A guide for a slide-in battery, deep inside a robot's torso.

- Datum: the top of the torso's floor, at the inner face of an upright front tray.
- The pack is 96 wide, 160 high and 130 mm deep, weighs 3.6 kg and has a metal case. It goes in from the rear and must slide without sticking.
- The tray has M3 threads at x = ±57 mm, 36 and 136 mm above the floor.
- Side plates stand at x = ±63 mm. Cables of 7.5 mm run down between them and the bay, and must not touch the moving pack.
- The frame's rear edge is 115 mm behind the tray. A separate hatch closes on it and holds the pack in. Its middle bulges 21 mm to the rear, which makes room for the pack and a foam pad, squeezed to 3 mm, at each end of it.
- The floor runs 83 mm back from the tray and carries the weight. Fifty are needed each year.

What the pack needs is a smooth sleeve that also shields the cables. I make it 98 × 161 mm inside, so the pack has 1 mm at each side and 1 mm above. It is 113 mm long and ends 2 mm short of the frame's rear edge, clear of the hatch.

The walls are 2.5 mm. They leave 11.5 mm to each side plate, enough for the 7.5 mm cables. The bottom wall rests on the floor, which reaches past the middle of the stowed pack, so the sleeve itself carries little. A 1.5 mm chamfer round the inside of the mouth leads the pack in.

Four flat ears, 2.5 mm thick, lie against the tray with 3.4 mm holes for its threads. Sintered PA12 gives sleeve and ears in one piece without a tool, which suits 50 a year. I leave it unpainted, because the pack would scrape paint off and bare nylon slides well.

The model, in FreeCAD:

```python
"""Battery bay. Guides the pack, and keeps it off the cables. It stands on the front tray, at z = 0, and z runs back; y is the height above the ground, with the top of the torso's floor at y = 1064."""

import FreeCAD as App
import Part
from FreeCAD import Vector

ANKLE_Z, SHANK, THIGH = 95, 440, 360
KNEE_Z = ANKLE_Z + SHANK
HIP_Z = KNEE_Z + THIGH
GAP = 1  # between a mount plate and the link that turns over it
CLEARANCE = {2: 2.4, 2.5: 2.9, 3: 3.4, 4: 4.5, 5: 5.5, 6: 6.6}  # ISO 273
PROUD = 1.5  # the output bearing stands this far out of its housing, and centres the mount plate
MOTOR_WALL = 6
REAR_FLANGE = 2.5
CAP_FLANGE = 2


class J104:
    """Depths run from the face under the mount plate back to the cap."""
    plate = 8
    bearing_width = 13
    reducer_length = 23.5
    motor_stack, motor_overhang = 23, 5.5

    face = plate + GAP  # height of the output face
    seat = bearing_width - PROUD
    ring_back = seat + reducer_length
    wall = ring_back + MOTOR_WALL
    stack_front = wall + 0.5 + motor_overhang
    stack_back = stack_front + motor_stack
    mouth = stack_back + motor_overhang + 2
    back = mouth + REAR_FLANGE + CAP_FLANGE  # the rear mounting face


HIP_MOUNT_HALF = 56
DECK_Z = HIP_Z + HIP_MOUNT_HALF
DECK_SEAT = 12
WAIST_Z = DECK_Z + DECK_SEAT + J104.back  # mount face of the waist module
FLOOR_Z, FLOOR_T = WAIST_Z + J104.face, 10  # torso cage
CAGE_FRONT = -15
CAGE_BACK = 100
BATTERY = (96, 130, 160)
BATTERY_PLAY = 1
BAY_WALL = 2.5
BAY_SCREWS = ((57, 1100), (57, 1200))
BATTERY_Z = FLOOR_Z + FLOOR_T + BAY_WALL
COVER_M = 3
COVER_SEAT = 2.5
COVER_BOSS = 11


def both_ways(spots):
    return [(side * x, z) for side in (-1, 1) for x, z in spots]


def rounded_block(x, y, width, height, radius, depth):
    """Block centred on (x, y), standing on z = 0, with its upright edges rounded."""
    block = Part.makeBox(width, height, depth, Vector(x - width / 2, y - height / 2, 0))
    upright = [e for e in block.Edges if abs(e.CenterOfMass.z - depth / 2) < 1e-4]
    return block.makeFillet(radius, upright)


wide, high, length = BATTERY[0] + 2 * BATTERY_PLAY, BATTERY[2] + BATTERY_PLAY, CAGE_BACK - CAGE_FRONT - 2
middle = BATTERY_Z + high / 2

bay = rounded_block(0, middle, wide + 2 * BAY_WALL, high + 2 * BAY_WALL, 2 * BAY_WALL, length)
bay = bay.cut(rounded_block(0, middle, wide, high, BAY_WALL, length))

# lead-in around the inside of the mouth
rim = [e for e in bay.Edges
       if abs(e.CenterOfMass.z - length) < 1e-4
       and abs(e.CenterOfMass.x) < wide / 2 + 0.1
       and abs(e.CenterOfMass.y - middle) < high / 2 + 0.1]
bay = bay.makeChamfer(BAY_WALL - 1, rim)

ears = []
for x, y in both_ways(BAY_SCREWS):
    ear = rounded_block(x, y, COVER_BOSS + 0.5, 2 * COVER_BOSS, 0.2, COVER_SEAT)
    ears.append(ear.cut(Part.makeCylinder(CLEARANCE[COVER_M] / 2, COVER_SEAT, Vector(x, y, 0))))
bay = bay.multiFuse(ears).removeSplitter()

result = bay
Part.show(result)
```
